A quadcopter needs an arm to carry each rear motor. Measure from the motor's axis, inward along the arm.

The motor stands on top, on four M3 screws on a 19 mm circle, set at 45° to the arm. The screws come from below, first through the end of a flat brace that lies against the arm's underside. A screw head turns with the shaft, 0.35 mm above the mounting face. Inboard, from 132 mm on, two flat plates clamp the root with M3 screws at 138 and 155 mm. The craft's centreline is at 178 mm.

Peak thrust is 25 N upward, and the motor may rise 2 mm at most. The motor's leads run along the top in a 6 mm sleeve, held by a tie. This is the part that pilots bend in crashes and buy again, so it must be cheap. The motor's bell, 34.4 mm across, would like some protection from knocks. 4,000 a year, plus spares.

Stiffness sets the thickness. The free length is about 132 mm and the shank is 11 mm wide. In 6 mm aluminium, 25 N lifts the motor by 25 x 132³/(3 x 69,000 x 198) = 1.4 mm. In 5 mm it would lift 2.4 mm, over the limit.

The arm is routed from 6061-T6 sheet in one set-up and anodised. That needs no tooling and keeps a spare cheap. The shank widens to 14 mm at the root. Across the outer screw hole the stress is 25 x 138/65 = 53 MPa, against a yield of 275.

Four lobes surround the motor screws. A 12 mm eye between them lightens the tip and gives the turning screw head room. It leaves 1.9 mm to the screw holes. Beyond the motor the tip runs out to 25.5 mm, 8 mm past the bell, as a guard with a triangular window. The top edges, where sleeve and tie lie, have a 0.7 mm chamfer.

The model, in build123d:

```python
"""Rear arm."""

import math
from build123d import *

MOTOR_PCD = 19  # 28xx motor mount: four M3 on a 19 mm circle
M3_CLEAR = 3.2
ARM_T = 6
REAR_W = 11
ARM_TIP = 25.5
ARM_CHAMFER = 0.7
LOBE_R = 4.2
ROOT_R = 7
MOTOR_EYE = 12
REAR_SCREWS = (138, 155)
REAR_FLARE = 110


def polar(radius, angle, about=(0, 0)):
    return about[0] + radius * math.cos(math.radians(angle)), about[1] + radius * math.sin(math.radians(angle))


MOTOR_HOLES = [polar(MOTOR_PCD / 2, 45 + 90 * k) for k in range(4)]


def outline(circles):
    """The face inside a belt that runs anticlockwise round circles (x, y, radius); a negative radius is a hollow."""
    normals, edges = [], []
    for (x0, y0, r0), (x1, y1, r1) in zip(circles, circles[1:] + circles[:1]):
        normals.append(math.degrees(math.atan2(y1 - y0, x1 - x0) - math.acos((r0 - r1) / math.hypot(x1 - x0, y1 - y0))))
    for k, (x, y, r) in enumerate(circles):
        come, go, (*centre, next_r) = normals[k - 1], normals[k], circles[(k + 1) % len(circles)]
        turn = (go - come) % 360 if r > 0 else -((come - go) % 360)
        edges.append(Edge.make_three_point_arc(*(polar(r, come + turn * f, (x, y)) for f in (0, 0.5, 1))))
        edges.append(Edge.make_line(polar(r, go, (x, y)), polar(next_r, go, centre)))
    return Face(Wire(edges))


width = REAR_W
screws = REAR_SCREWS
flare = REAR_FLARE

lobe, half = MOTOR_HOLES[0][0], width / 2
edge = [(ARM_TIP - 3, 1.8, 3), (15.5, 16.3, -8), (lobe, lobe, LOBE_R), (0, 15.5, -6), (-lobe, lobe, LOBE_R),
        (-28, half + 25, -25), (-flare, half + 60, -60), (-screws[0], 0.2, ROOT_R - 0.2)]
with BuildPart() as part:
    extrude(outline(edge + [(-screws[1], 0, ROOT_R - 0.5)] + [(x, -y, r) for x, y, r in reversed(edge)]), ARM_T)
    chamfer(part.faces().sort_by(Axis.Z)[-1].edges(), ARM_CHAMFER)
    extrude(outline([(ARM_TIP - 5.8, 0, 1.1), (12, 3.7, 1.1), (12, -3.7, 1.1)]), ARM_T, mode=Mode.SUBTRACT)  # window in the guard
    with Locations(*MOTOR_HOLES, *[(-s, 0) for s in screws]):
        Hole(M3_CLEAR / 2)
    Hole(MOTOR_EYE / 2)  # clears the shaft screw and lightens the tip

result = part.part
```
